- Upper half of a survey drone's body: a smooth, weatherproof cover. An inner frame carries tail, wing and landing loads; the cover sees about 150 Pa of suction.
- Datum: nose tip in the parting plane; x across, y aft, z up, in mm.
- Lower half meets it at z = 0. The tail is open at y = 1,384.
- Wings butt at x = ±247, from y = 285 to 724.
- A flush lid covers y = 146 to 945. Each side of its outline has corners at x = 82, 101, 102, 78 and 68, at y = 146, 255, 520, 790 and 945, joined by straight lines and rounded off at R22, R300, R600, R900 and R25.
- Inside: batteries to x = ±66, z = 52, from y = 94; electronics to z = 80 near y = 480.
- Passing through: 8 mm probe sleeve in the nose at z = 7; 6.35 mm antenna thread at y = 997; wing screws with 7.6 mm heads at (±237, 431); 18 mm tail sockets at y = 1,144 and leads at y = 1,205, on lines rising outward at 36.2° through x = ±86, z = 32.
- Sun, light rain. 150 a year.

The cover needs a true outside and little strength, so I form it from ABS sheet in a hollow tool. The outside then takes the tool's surface, where it must run into wings and lid. The wall is 0.9 mm. The form opens toward the parting plane, so it leaves the tool without a split.

The back rises over batteries and electronics, and runs out into the wing's section at both sides. There the shell stops 0.4 mm short of the joint, and the lid's opening is 0.4 mm larger than the lid all round, so that paint and small errors do not make them touch. The lower edge is trimmed 0.08 mm above the parting plane, which is half the glue line.

Openings are routed and drilled after forming: 9 mm over the wing screws, 8.1 mm for the probe sleeve, 6.5 mm for the antenna, 19 mm round each tail socket and 12 mm for each tail lead. White paint keeps sun off the plastic.

The part in build123d (millimetres):

```python
"""Upper shell."""

import math
from bisect import bisect
from functools import cache
from build123d import *

UP, DOWN = 1, -1
RIM = 0.7  # each skin stands square for this height at the parting: half the trailing edge's thickness
PARTING = 0.08  # half the glue line between two skins
BOND = 0.15  # glue line between a skin and what it covers
SEAM = 0.4
PLY = 3
ROUTED = 2
FRONT_RIM = [(0, 0), (30, 0), (64, 33), (85, 87), (110, 143), (151, 202), (192, 248), (220, 274), (236, 281), (250, 286), (330, 314)]
REAR_RIM = [(0, 1407), (24, 1407), (44, 1362), (70, 1255), (95, 1115), (105, 980), (119, 860), (139, 790), (165, 749), (199, 728), (228, 722), (248, 724), (330, 732)]
BODY_ROWS = [
    (0, 0, 2, 80, 0, 2, 80), (0, 20, 2, 80, 10, 2, 80), (30, 45, 2.1, 80, 27, 2, 76), (85, 65, 2.3, 84, 49, 2.3, 78),
    (150, 80, 2.5, 88, 70, 3, 93), (220, 92, 2.9, 98, 86, 4, 107), (310, 102, 3.2, 108, 100, 4.6, 120), (450, 109, 3.3, 112, 107, 4.8, 126),
    (620, 103, 3, 106, 106, 4.8, 126), (740, 86, 2.6, 93, 93, 4.1, 114), (830, 71, 2.2, 84, 81, 3.4, 106), (960, 58, 2.1, 81, 65, 2.8, 100),
    (1100, 49, 2.1, 84, 52, 2.5, 92), (1240, 42, 2.2, 80, 42, 2.3, 80), (1360, 36, 2, 80, 35, 2, 80), (1407, 22, 2, 80, 22, 2, 80), (1407, 0, 2, 80, 0, 2, 80)]
BODY_REACH = 320  # the body's loft runs out to here, and is trimmed at the wing joints
HUMP, HUMP_BLEND = 195, 38  # half width of back and belly between the wings, and the run over which they leave the rim
BODY_WALL = 0.9
TAIL_END = 1384  # the tail cone is trimmed open here
HATCH = [(82, 146, 22), (101, 255, 300), (102, 520, 600), (78, 790, 900), (68, 945, 25)]
BELLY_COVER = [(111, 390, 22), (111, 656, 22)]
LIDS = {UP: HATCH, DOWN: BELLY_COVER}
SWITCH_Y = 45
SWITCH_D = 7
PORTS = {"controller": (850, 44, 104), "motor": (1251, 58, 152)}  # service plates in the belly: y of the middle, width, length
PORT_CORNER = 4
PITOT_Z = 7
PITOT_SLEEVE_D = 8
ANTENNA_Y = 997
SMA_HOLE = 6.5
LEG_Y = {"front": 325, "rear": 1078}
LEG_W = 28
LEG_CORNER = 3
FLANGES = {"front": [(-96, 30), (-38, 52)], "rear": [(-38, LEG_W)]}  # x and width of each leg's flange, from its end; the front one is widest where it leaves its saddle
LEG_BLOCK = (76, 30, 24)
SADDLE_WALL = 1.5
LEG_TOP = {"front": -26, "rear": -60}  # a front leg's flange has 9 of room to spring up under the wing
ROOT_X = 247
WING = dict(root=ROOT_X, end=1186, lead=285, trail=724, lead_sweep=19.6, trail_sweep=5.5, foil={UP: (0.15, 0.58), DOWN: (0.063, 0.45)}, straight=0.72,
            skin=0.5,
            flap=78, taper=2.6, cuts=(567, 687, 1158), throw=20, horn=735, spigot=14, frame=0.85,
            tip=[(1212, 2, 6, 630, 819), (1237, 8, 19, 646, 824), (1259, 19, 32, 667, 829), (1277, 33, 42, 696, 835), (1290, 46, 47, 730, 841), (1297, 55, 50, 768, 845)])  # x, z, lean, leading edge, trailing edge
TAIL_ROOT, DIHEDRAL = (86, 32), 36.2
LOCK_AT = (237, 431)
LOCK_HOLE = 9
TAIL_ROD = dict(y=1144, d=10, bore=8, depth=44, reach=44)
TAIL_BOSS_D = 18
SERVO_PLUG_Y = 1205


def block(x0, x1, y0, y1, z0, z1):
    """A box between two corners."""
    (x0, x1), (y0, y1), (z0, z1) = sorted((x0, x1)), sorted((y0, y1)), sorted((z0, z1))
    return Solid.make_box(x1 - x0, y1 - y0, z1 - z0, Plane((x0, y0, z0)))


def bar(d, z0, z1, at=Location()):
    """A cylinder along the z of a place."""
    return Solid.make_cylinder(d / 2, abs(z1 - z0), Plane((0, 0, min(z0, z1)))).moved(at)


def prism(face, z0, z1):
    return Solid.extrude(face.moved(Pos(0, 0, z0)), (0, 0, z1 - z0))


def curve(points):
    return Edge.make_spline([Vector(p) for p in points], parameters=list(range(len(points))))


def outline(*runs):
    """A face whose rim follows runs of points: arcs within a run, a line from each run to the next."""
    edges = []
    for run, after in zip(runs, [*runs[1:], runs[0]]):
        for a, b, c in zip(run[::2], run[1::2], run[2::2]):
            bow = abs((Vector(b) - Vector(a)).cross((Vector(c) - Vector(a)).normalized()).Z)
            edges.append(Edge.make_three_point_arc(a, b, c) if bow > 0.03 else Edge.make_line(a, c))
        if math.dist(run[-1], after[0]) > 0.001:
            edges.append(Edge.make_line(run[-1], after[0]))
    face = Face(Wire(edges))
    return face if face.normal_at().Z > 0 else -face


def disc(d, at):
    return Face(Wire.make_circle(d / 2)).moved(at)


def oblong(wide, long, radius, at):
    """A rectangular face with rounded corners, at a place."""
    face = Face.make_rect(wide, long)
    return (face.fillet_2d(radius, face.vertices()) if radius else face).moved(at)


def faired(rows, times):
    """Close rows on the smooth curve that the given rows steer, from the first to the last."""
    for _ in range(times):
        middles = [[(u + v) / 2 for u, v in zip(a, b)] for a, b in zip(rows, rows[1:])]
        corners = [[(u + 6 * v + w) / 8 for u, v, w in zip(a, b, c)] for a, b, c in zip(rows, rows[1:], rows[2:])] + [rows[-1]]
        rows = [rows[0], *(row for pair in zip(middles, corners) for row in pair)]
    return rows


def between(rows, column, value):
    """The row in which a rising column has that value."""
    k = min(max(bisect(rows, value, key=lambda row: row[column]), 1), len(rows) - 1)
    a, b = rows[k - 1], rows[k]
    t = min(max((value - a[column]) / (b[column] - a[column] or 1), 0), 1)
    return [u + t * (v - u) for u, v in zip(a, b)]


def evenly(profile, marks, count):
    """Marks at which profiles lie at even steps along their face: a loft through uneven ones bulges."""
    profiles, run = [profile(mark) for mark in marks], [0]
    for a, b in zip(profiles, profiles[1:]):
        run.append(run[-1] + sum((p - q).length for p, q in zip(a, b)))
    return [between(list(zip(marks, run)), 1, run[-1] * k / count)[0] for k in range(count + 1)]


def arch(points, side, skirt):
    """A half section through points, with skirts that run a little outward to beyond the parting."""
    out = (points[0] - points[-1]).normalized() * 0.05
    feet = [Vector(p.X, p.Y, -side * skirt) + out * way * (skirt + side * p.Z) for p, way in ((points[-1], -1), (points[0], 1))]
    return Wire([curve(points), *(Edge.make_line(a, b) for a, b in zip([points[-1], *feet], [*feet, points[0]]))])


def lofted(grid, side, depth, skirt, axis):
    """The half body under profiles that follow each other along an axis, a depth under their face."""
    rows, last = [], len(grid) - 1
    for i, row in enumerate(grid):
        across = [b - a for a, b in zip(grid[max(i - 1, 0)], grid[min(i + 1, last)])]
        along = [b - a for a, b in zip([row[0], *row], [*row[1:], row[-1]])]
        steps = [u.cross(v).normalized() * side * depth for u, v in zip(across, along)]
        if i in (0, last):
            steps = [step + axis * (steps[len(row) // 2] - step).dot(axis) for step in steps]
        rows.append([p - step for p, step in zip(row, steps)])
    return Solid.make_loft([arch(row, side, skirt) for row in rows])


def slopes(height, x, y):
    return [height(x + dx, y + dy) - height(x - dx, y - dy) for dx, dy in ((0.5, 0), (0, 0.5))]


def foil(panel, share, side):
    """Height of a section's face at a share of its chord, in chords."""
    share, (slope, bluntness) = min(max(share, 0), 1), panel["foil"][side]
    return slope * (1 - share) * (1 - max(1 - share / panel["straight"], 0) ** 3) ** bluntness


def flat(place):
    """A place as seen from above."""
    return Pos(place.position.X, place.position.Y) * Rot(0, 0, math.degrees(math.atan2(place.x_axis.direction.Y, place.x_axis.direction.X)))


@cache
def body_lines():
    """The faired rows, and the faired rim: its front, its rear, and all of it in the order of y."""
    front, rear = faired(FRONT_RIM, 7), faired(REAR_RIM, 7)
    return faired(BODY_ROWS, 7), front, rear, front + [p for p in rear[::-1] if p[0] < ROOT_X - 12]


@cache
def body_edges(x):
    return tuple(between(rim, 0, abs(x))[1] for rim in body_lines()[1:3])


def body_width(y):
    return max(between(body_lines()[3], 1, y)[0], 0.001)


def body_height(x, y, side):
    """The hump of back or belly: round where the rim is narrow, and run out into the wing's section where it is wide."""
    row, rim = between(body_lines()[0], 0, y), body_width(y)
    high, full, shoulder = row[1:4] if side == UP else row[4:]
    hump = min(rim, HUMP) - max(HUMP_BLEND - abs(rim - HUMP), 0) ** 3 / (6 * HUMP_BLEND**2)
    flare = (0.48**3 + (math.log(0.5) / math.log(1 - min(shoulder / hump, 0.9999) ** full)) ** 3) ** (1 / 3)
    share = max(1 - (abs(x) / hump) ** full, 0) ** flare
    lead, trail = body_edges(x)
    wing = (WING["trail"] - WING["lead"]) * foil(WING, (y - lead) / (trail - lead), side)
    return RIM + share * high + (1 - share) * wing


def body_z(x, y, side, depth=0.0):
    """z of the face that lies a depth under the body's outside."""
    return side * (body_height(x, y, side) - depth * math.hypot(1, *slopes(lambda *at: body_height(*at, side), x, y)))


def body_seat(x, y, side):
    """A place on the body's outside, z square to it and outward."""
    dx, dy = slopes(lambda *at: body_height(*at, side), x, y)
    return Location(Plane((x, y, body_z(x, y, side)), x_dir=(1, 0, side * dx), z_dir=(-dx, -dy, side)))


def body_profile(x, side):
    lead, trail = body_edges(x)
    ys = [lead + (trail - lead) * (1 - math.cos(math.pi * k / 40)) / 2 for k in range(41)]
    return [Vector(x, y, side * (body_height(x, y, side) if 0 < k < 40 else RIM)) for k, y in enumerate(ys)]


@cache
def body_grid(side):
    cuts = evenly(lambda x: body_profile(x, side), range(BODY_REACH + 1), 36)
    return [body_profile(x, side) for x in [-x for x in cuts[:0:-1]] + cuts]


@cache
def body_half(side, depth=0.0, skirt=3, reach=BODY_REACH):
    """The upper or lower half of the body out to x = ±reach, a depth under its outside."""
    return lofted([row for row in body_grid(side) if abs(row[0].X) < reach + 0.1], side, depth, skirt, Vector(1, 0, 0))


@cache
def lid_plan(side, grow=0.0):
    """The hatch or the belly cover seen from above, grown all round."""
    corners = LIDS[side] + [(-x, y, r) for x, y, r in LIDS[side][::-1]]
    with BuildSketch() as lid:
        Polygon(*[c[:2] for c in corners], align=None)
        for x, y, r in corners:
            fillet(lid.vertices().sort_by_distance((x, y, 0))[0], r)
        if grow:
            offset(amount=grow)
    return lid.face()


TAIL_PLACE = Pos(TAIL_ROOT[0], 0, TAIL_ROOT[1]) * Rot(0, -DIHEDRAL, 0)
ALONG_X = Rot(0, 90, 0)


def twin(place, across="x"):
    """The place on the right of what stands on the left; the piece is symmetric across that axis of its own."""
    plane, flip = Plane(place), lambda v, way=1: Vector(-v.X, v.Y, v.Z) * way
    return Location(Plane(flip(plane.origin), x_dir=flip(plane.x_dir, -1 if across == "x" else 1), z_dir=flip(plane.z_dir, -1 if across == "z" else 1)))


def pair(place, across="x"):
    return [place, twin(place, across)]


LEG_PLACES = {"front": Pos(ROOT_X - PLY - LEG_BLOCK[0] / 2, LEG_Y["front"], LEG_TOP["front"]), "rear": Pos(0, LEG_Y["rear"], LEG_TOP["rear"]) * Rot(0, 0, 90)}
PITOT_PLACE = Pos(0, 0, PITOT_Z) * Rot(90, 0, 0)  # z points forward
ANTENNA_SEAT = body_seat(0, ANTENNA_Y, UP)
SWITCH_SEAT = body_seat(0, SWITCH_Y, DOWN)


def saddle_plan(grow):
    """Round the end of a front leg's flange, up to where it leaves its saddle."""
    (end, narrow), (edge, wide) = FLANGES["front"]
    half = [(edge + max(grow - SADDLE_WALL - 1, 0), wide / 2 + grow), (end - grow, narrow / 2 + grow)]
    face = outline(*[[corner] for corner in half], *[[(x, -y)] for x, y in half[::-1]])
    return face.fillet_2d(LEG_CORNER + grow, face.vertices())


def shell_openings(side):
    """What is routed out of a body shell: its name, and its face seen from above."""
    openings = [("opening for the lid", lid_plan(side, SEAM))]
    if side == UP:
        return openings + [("hole for a wing's lock screw", disc(LOCK_HOLE, at)) for at in pair(Pos(*LOCK_AT))]
    wide, long = LEG_BLOCK[0] + 2 * BOND, LEG_BLOCK[1] + 2 * BOND
    openings += [("window for a front leg", saddle_plan(1 + SADDLE_WALL + BOND).moved(at)) for at in pair(flat(LEG_PLACES["front"]), "y")]
    openings.append(("window for the rear leg", oblong(wide, long, ROUTED, flat(LEG_PLACES["rear"]))))
    return openings + [(f"window for the {name} plate", oblong(wide + 2 * SEAM, long + 2 * SEAM, PORT_CORNER, Pos(0, y))) for name, (y, wide, long) in PORTS.items()]


def shell_holes(side):
    """What is drilled through a body shell: diameter, place (z outward), depth."""
    if side == DOWN:
        return [(SWITCH_D + 0.2, SWITCH_SEAT * Pos(0, 0, 1), 6)]
    tail = [(TAIL_BOSS_D + 1, TAIL_PLACE * Pos(-4, TAIL_ROD["y"]) * ALONG_X, 24), (12, TAIL_PLACE * Pos(-10, SERVO_PLUG_Y) * ALONG_X, 18)]
    return [(PITOT_SLEEVE_D + 0.1, PITOT_PLACE * Pos(0, 0, 1), 10), (SMA_HOLE, ANTENNA_SEAT * Pos(0, 0, 1), 6), *tail, *[(d, twin(at), deep) for d, at, deep in tail]]


side = UP

with BuildPart() as shell:
    add(body_half(side))
    add(body_half(side, BODY_WALL, 6), mode=Mode.SUBTRACT)
    add(block(SEAM - ROOT_X, ROOT_X - SEAM, -5, TAIL_END, side * PARTING, side * 150), mode=Mode.INTERSECT)
    add([prism(face, side * 5, side * 150) for _, face in shell_openings(side)] + [bar(d, -deep, 0, at) for d, at, deep in shell_holes(side)], mode=Mode.SUBTRACT)

result = shell.part
```
